At a robot's wrist, a ring has to hold the lower ends of two forearm half-covers together and hide the joint. Measure from the lower face of the fixed wrist housing, which is 58 mm in diameter and has three M3 threads, 8 mm deep, on a 50 mm circle. The half-covers end in a round tongue of 70 mm diameter that stops 6 mm above this face. Their visible skin, 78 mm across, stops 28.6 mm above it. Below the face a 39 mm shaft turns in the middle, and the turning hand begins 9 mm down. A fixed 4 mm stop pin, 24.5 mm from the axis and midway between two of the threads, sticks out of the housing and must reach the hand. The ring gets knocked and wiped; 200 are used a year.

Everything here is round about one axis, so I turn the ring from black acetal bar. The colour goes right through, so knocks do not show as chipped paint, and 200 a year need no mould.

An 8 mm floor seats on the housing and leaves 1 mm to the turning hand. Its 41 mm bore clears the shaft by 1 mm all round. Above it the wall rises 28 mm, bored to 70.6 mm over the 70 mm tongue, so the half-covers cannot spread. The outside is 78 mm at the top, to match the forearm, and tapers to 66 mm at the hand.

Three M3 cap screws sit in counterbores 3.5 mm deep, so their heads stay below the surface beside the moving hand. That leaves 4.5 mm of floor under them. A 4.5 mm hole lets the stop pin through. These holes are drilled on the mill after turning.

CAD program (OpenSCAD, mm):

```openscad
// Wrist collar. z = 0 is its lower face, beside the hand, and z points up the forearm; the housing's lower face is at z = 8.

$fn = 180;
eps = 0.01;

COLLAR_AT = 208;  // COLLAR_AT, the ring's top edge, and WRIST_SEAT, the housing's lower face, are measured down from the elbow joint
COLLAR_L = 36;
COLLAR_D = [78, 76, 66];
ARM_PIN = 4;
WRIST_SEAT = 236;
WRIST_D = 58;
ROLL_STOP_R = 24.5;
ROLL_STOP_AT = 270;
CLEARANCE = [[3, 3.4], [4, 4.5]];
COUNTERBORE = [[3, 6.5], [4, 8]];

function ring(count, pcd, z, start = 0) =
    [for (k = [0 : count - 1]) [each polar(pcd / 2, start + 360 * k / count), z]];

function polar(r, angle) = [r * cos(angle), r * sin(angle)];

// The point at distance c from one corner towards another.
function toward(corner, other, c) =
    let (p = [corner[0], corner[1]], step = [other[0], other[1]] - p)
    p + step * c / norm(step);

// A half section [r, z, chamfer] with its corners broken.
function chamfered(profile) =
    let (n = len(profile))
    [for (i = [0 : n - 1])
        let (p = profile[i], before = profile[(i + n - 1) % n], after = profile[(i + 1) % n])
        each len(p) > 2 ? [toward(p, before, p[2]), toward(p, after, p[2])] : [p]];

// Holes that screws of size m pass, drilled upwards from their heads.
module clear(m, depth, points, sunk = 0) {
    for (p = points) translate(p) {
        translate([0, 0, -eps])
            cylinder(d = lookup(m, CLEARANCE), h = depth + 2 * eps);
        if (sunk > 0)
            translate([0, 0, -eps])
                cylinder(d = lookup(m, COUNTERBORE), h = sunk + eps);
    }
}

module spin(profile) {
    rotate_extrude() polygon(chamfered(profile));
}

TONGUE_D = 70;
COLLAR_FLOOR = COLLAR_AT + COLLAR_L - WRIST_SEAT;
COLLAR_PCD = 50;
COLLAR = [
    [20.5, 0, 0.5],
    [COLLAR_D[2] / 2, 0],
    [COLLAR_D[2] / 2 + 3.2, 5],
    [COLLAR_D[1] / 2, 14],
    [COLLAR_D[0] / 2, COLLAR_L, 0.4],
    [TONGUE_D / 2 + 0.3, COLLAR_L, 0.5],
    [TONGUE_D / 2 + 0.3, 14],
    [WRIST_D / 2 + 0.2, 11],
    [WRIST_D / 2 + 0.2, COLLAR_FLOOR],
    [20.5, COLLAR_FLOOR, 0.5]
];
ROLL_PIN = polar(ROLL_STOP_R, ROLL_STOP_AT);

module wrist_collar() {
    difference() {
        spin(COLLAR);
        clear(3, COLLAR_FLOOR, ring(3, COLLAR_PCD, 0, 90), sunk = 3.5);
        clear(ARM_PIN, COLLAR_FLOOR, [[each ROLL_PIN, 0]]);  // the stop pin passes
    }
}

wrist_collar();
```
